Needed: the link between the knob and the piston of a toy ball launcher, 10,000 a year. Everything is measured from the piston's front face, which pushes the ball and must stay flat.

The piston is beech, 9 thick, with a 3.95 bore and a 90° countersink 7.8 wide at the front. Behind it comes a coil spring, 4.9 inside, that slides over the link. Then follow a wooden guide with a 4.5 bore and a cross rail with a 5 mm hole, whose near face lies at 62 when the launcher is at rest. A rubber ring, 2 thick with a 4 mm bore, sits between rail and knob and stops each shot. The knob has an M3 thread that starts 0.8 inside its face and ends at 6.3; it must not work loose or squeeze the ring. Travel is 20 mm. A child may tug with 50 N. Light weight helps the shot. Indoor air.

A headed pin does all of it in one piece. Cold-heading steel C10C wire, 4 mm thick, is upset to a 7 mm countersunk head. The thread is rolled and the rod zinc plated, with almost no waste at this volume.

The head lies flush in the piston: a rim of 0.4 mm, then a 90° cone. In a tug it bears on π/4 × (7² − 3.95²) = 26 mm² of beech, which is 1.9 MPa. The shank is 0.05 mm over the piston's bore, so it grips there, and it runs 0.45 mm clear inside the spring.

The shoulder sits at 62 + 2 = 64 mm. The knob tightens against this step, not against the rubber, so the ring stays free and the knob's position is sure. Tightening alone would not keep it there against the knock of every shot and a child's twisting, and a lost knob would free the spring to throw the rod and piston up the lane. So a drop of thread lock goes into the knob before it is screwed on. Beyond it 5.5 mm of M3 end fits within the knob's 6.3 mm. Its first 0.5 mm is left unthreaded. The weakest section is the thread's root, 2.4 mm across, which sees 50 / 4.5 = 11 MPa.

The part in FreeCAD (millimetres):

```python
"""Rod."""

import FreeCAD as App
import Part
from FreeCAD import Vector

WALL = 8
BLOCK_L = 25
STROKE, PISTON_L = 20, 9
ROD_D, THREAD_D, THREAD_PITCH, THREAD_L = 4, 3, 0.5, 5.5  # M3 end; the knob is tightened against its shoulder
THREAD_CORE = THREAD_D - 0.65 * THREAD_PITCH  # before it is rolled
ROD_HEAD = 7
ROD_RIM = 0.4
BUFFER_T = 2
PISTON_FACE = BLOCK_L + STROKE + PISTON_L
ROD_SHOULDER = PISTON_FACE + WALL + BUFFER_T
ROD_L = ROD_SHOULDER + THREAD_L


def turned(profile):
    """A round piece from its (r, z) corners."""
    points = [Vector(r, 0, z) for r, z in profile]
    face = Part.Face(Part.makePolygon(points + points[:1]))
    return face.revolve(Vector(0, 0, 0), Vector(0, 0, 1), 360)


def rod_profile():
    """(r, z) from the countersunk head at z = 0 to the foot of the threaded end."""
    neck = ROD_RIM + (ROD_HEAD - ROD_D) / 2
    return [(0, 0), (ROD_HEAD / 2, 0), (ROD_HEAD / 2, ROD_RIM), (ROD_D / 2, neck), (ROD_D / 2, ROD_SHOULDER), (THREAD_CORE / 2, ROD_SHOULDER)]


start = ROD_SHOULDER + THREAD_PITCH

result = turned([*rod_profile(), (THREAD_CORE / 2, start), (THREAD_D / 2, start), (THREAD_D / 2, ROD_L), (0, ROD_L)])
Part.show(result)
```
